Six of these friction pegs form the slipping clutch in a small racing car's drive. They sit in a plastic gear, turn with it, and rub on a steel plate on either side.

The gear is 6 mm thick and has six through holes of 7 mm, spaced evenly on a radius of 10.6 mm. The plates are 29 mm across. A spring presses the stack together with 100 N. A locknut holds this spring at 9 mm, down from 11.2 mm free. One plate is fixed with its face 1 mm from the gear; the other floats. Neither may touch the gear, even after some wear.

The clutch must hold the motor's peak of 0.56 N m and slip at about 0.7 N m. It slips only under shocks, runs dry under a cover, and should let go smoothly. At 20 cars a year we use 120 pegs.

Slip torque fixes the friction: 0.7 N m over 100 N, two faces and 10.6 mm asks for 0.33. Cork on dry steel gives about that, and lets go gently.

The pegs are cut from 8 mm sheet, so each stands 1 mm out of the gear on both sides. That matches the fixed plate and leaves as much to wear on the other. But the spring loses 100/2.2 = 45 N for each millimetre that the pegs shorten. After 0.44 mm it gives only 80 N, and the clutch slips at the motor's 0.56 N m. The locknut must be turned up before then, to bring the spring back to 9 mm, and new pegs must go in before either plate reaches the gear. At 7.2 mm across, a peg is pressed into its 7 mm hole and needs no glue. The six together bear 100/(6 x 38.5) = 0.43 MPa, which cork takes without crushing. It is over four times the 0.1 MPa usual for cork clutch faces, though, so the pegs will settle under the spring, and wear quickly if the clutch slips often. A plain cylinder can go in either way round.

CAD program (FreeCAD, mm):

```python
"""Slipper peg. It is pressed through the spur, turns with it, and rubs on both steel plates."""

import FreeCAD as App
import Part
from FreeCAD import Vector

SPUR_X = (-35, -29)
PEG_D = 7
PEG_PROUD = 1
PEG_GRIP = 0.2

peg = Part.makeCylinder((PEG_D + PEG_GRIP) / 2, SPUR_X[1] - SPUR_X[0] + 2 * PEG_PROUD)

result = peg
Part.show(result)
```
